The shin frame of an electronic prosthetic knee is open at the lower back. A panel must close it and carry the wireless charging receiver. Datum: the charger's centre on the frame's flat seat, with y up along that seat.

1. Opening: from y = −15, where it is about 48 mm wide, up to y = +40, where it is about 63; above that the back stays open for the knee's damper. The flat seat reaches down to y = −39.7. At its foot, over the middle 22 mm, the frame's round neck stands out by up to 2.6 mm and reaches up to y = −39.0.
2. The frame's rim has metal for small threads at (±30.8, 24) and (±19.5, −36).
3. Charger: a 35 mm ferrite disc with a 37 mm coil lies on the outer face, under a round cap 45 mm outside and 41.8 inside, which is bonded on and must be centred.
4. The coil's two leads, in a 1.8 mm sleeve, go inward at (0, 18.6).
5. A soft protector covers all but the cap and a 3.5 mm strip above and below it, where it is slit. It lies 2.9 mm outside the seat round the cap, and farther out at the threads.
6. Splashes and sweat; it comes off for service. 1,500 a year.

With 2.9 mm under the protector, a flat plate 2.5 mm thick fits and leaves 0.4 mm. Its outline tapers with the opening, from 68 mm at the top to 47 at the bottom, and so overlaps the rim on both sides. In the middle its lower edge stops at y = −38, which clears the frame's neck by 1 mm.

The cap needs centring before its glue sets. A low ring on the outer face does that: 41.5 mm outside, in the cap's 41.8, and 1 mm high. Its 39.5 mm inside clears the coil. A 2.2 mm hole passes the leads' sleeve right at the coil's edge.

Four M2.5 screws in 2.8 mm holes hold the panel, so it can be opened repeatedly.

PC-ABS is tough, takes glue and doesn't corrode in sweat. Plate, ring and holes come out of a simple two-part mould in one shot, which at 1,500 a year spares machining the ring each time. The ring's walls taper slightly to release, and the gate lies on the upper edge.

CAD program (FreeCAD, mm):

```python
"""Rear panel. Closes the back of the frame and carries the charging receiver; its ring locates the cap."""

import FreeCAD as App
import Part
from FreeCAD import Vector

SIDES = (1, -1)

PAD_D = 45
PANEL_T = 2.5
PANEL_OUTLINE = [(11, -38), (15, -39.5), (23.5, -39.5), (34, 14), (34, 42)]
PANEL_SCREWS = [(s * x, y) for x, y in ((30.8, 24), (19.5, -36)) for s in SIDES]
COIL_LEAD_Y = 18.6
PAD_WALL = 1.6


def both(half):
    """A half outline, followed by its mirror image."""
    return [*half, *((-x, y) for x, y in reversed(half))]


ring = PAD_D - 2 * PAD_WALL - 0.3

points = [Vector(x, y, 0) for x, y in both(PANEL_OUTLINE)]
panel = Part.Face(Part.makePolygon(points + points[:1])).extrude(Vector(0, 0, PANEL_T))
panel = panel.makeFillet(3, [e for e in panel.Edges if e.BoundBox.ZLength > PANEL_T / 2])

rim = Part.makeCone(ring / 2, (ring - 0.1) / 2, 1, Vector(0, 0, PANEL_T))
rim = rim.cut(Part.makeCone((ring - 2) / 2, (ring - 1.9) / 2, 1, Vector(0, 0, PANEL_T)))
panel = panel.fuse(rim).removeSplitter()

holes = [Part.makeCylinder(2.8 / 2, PANEL_T, Vector(x, y, 0)) for x, y in PANEL_SCREWS]
holes.append(Part.makeCylinder(2.2 / 2, PANEL_T, Vector(0, COIL_LEAD_Y, 0)))
panel = panel.cut(holes)

result = panel
Part.show(result)
```
